- Air piston that lifts and lowers a vacuum valve's gate; each valve has two, so 800 a year.
- Heights are from the cylinder's floor.
- Cylinder: 55 mm bore up to 61.1 mm, where a cone starts to widen it to 56 mm. The cap is at 66 mm, and opening air comes in just under it.
- Rod: 12 mm, from below. Its shoulder stands at 49 mm with the gate shut; above it are a 2.5 mm relief and an M8 thread, 15 mm together.
- Stroke 44 mm down, ending when a buffer 26 mm across and 2 mm thick, which sits on the rod against the piston's underside, meets the floor.
- Bought seal: O-ring 49.5×3 mm. Bought guide: split PTFE band 55×52×5.5 mm.
- Air at 0.45 to 0.6 MPa, on either side in turn; greased; below 60 °C.

The stroke fixes the underside: 46 mm above the floor when shut, 2 mm when open, on the buffer. With a height of 18 mm, 2 mm stays free under the cap for the opening air.

The piston is turned from 6061-T6. At 54.6 mm it keeps 0.2 mm off the bore, and the PTFE band in its 52 mm groove does the guiding. The seal's groove is 50 mm across, so the 3 mm cord has 2.5 mm of room and is squeezed 17%. That groove ends 15 mm up, at 61 mm when shut, so the seal never enters the cone.

Closing air pulls with (2,376 − 113) mm² × 0.6 MPa = 1.36 kN, which the M8 thread passes to the rod. A pilot, 12 mm wide and 3 mm deep, centres the piston on the rod's shoulder.

A round piston gives no grip for screwing it on, so the top has two 4 mm holes for a pin spanner.

The part in build123d (millimetres):

```python
"""Piston. Heights here are from its underside, which is 46 mm above the cylinder's floor with the gate shut."""

from build123d import *

BORE = 55
ROD_D = 12
PISTON_D, PISTON_H, PILOT_L = BORE - 0.4, 18, 3
BAND_GROOVE, PISTON_GROOVE = (BORE - 3, 2.5, 5.6), (BORE - 5, 11, 4)  # root diameter, start, width
SPANNER_HOLES, SPANNER_HOLE = [(-15, 0), (15, 0)], (4, 5)
UP = (Align.CENTER, Align.CENTER, Align.MIN)


def on_z(z, points):
    return [(x, y, z) for x, y in points]


def holes(points, along, d, depth):
    with Locations(*[Plane(origin=p, z_dir=along) for p in points]):
        Cylinder(d / 2, depth, align=UP, mode=Mode.SUBTRACT)


def turned(profile):
    """A round piece from its (diameter, z) outline."""
    with BuildPart() as piece:
        with BuildSketch(Plane.XZ):
            Polygon(*[(d / 2, z) for d, z in profile], align=None)
        revolve(axis=Axis.Z)
    return piece.part


def ring(inner, outer, height, z=0):
    return turned([(inner, z), (outer, z), (outer, z + height), (inner, z + height)])


def groove(root, start, width):
    add(ring(root, 2 * BORE, width, start), mode=Mode.SUBTRACT)


RISE = (0, 0, 1)
SINK = (0, 0, -1)

with BuildPart() as piston:
    Cylinder(PISTON_D / 2, PISTON_H, align=UP)
    chamfer(piston.edges().filter_by(GeomType.CIRCLE), 0.5)
    groove(*BAND_GROOVE)
    groove(*PISTON_GROOVE)
    holes([(0, 0, 0)], RISE, ROD_D, PILOT_L)
    holes([(0, 0, 0)], RISE, 8, PISTON_H)  # M8, locked and sealed with threadlocker
    holes(on_z(PISTON_H, SPANNER_HOLES), SINK, *SPANNER_HOLE)

result = piston.part
```
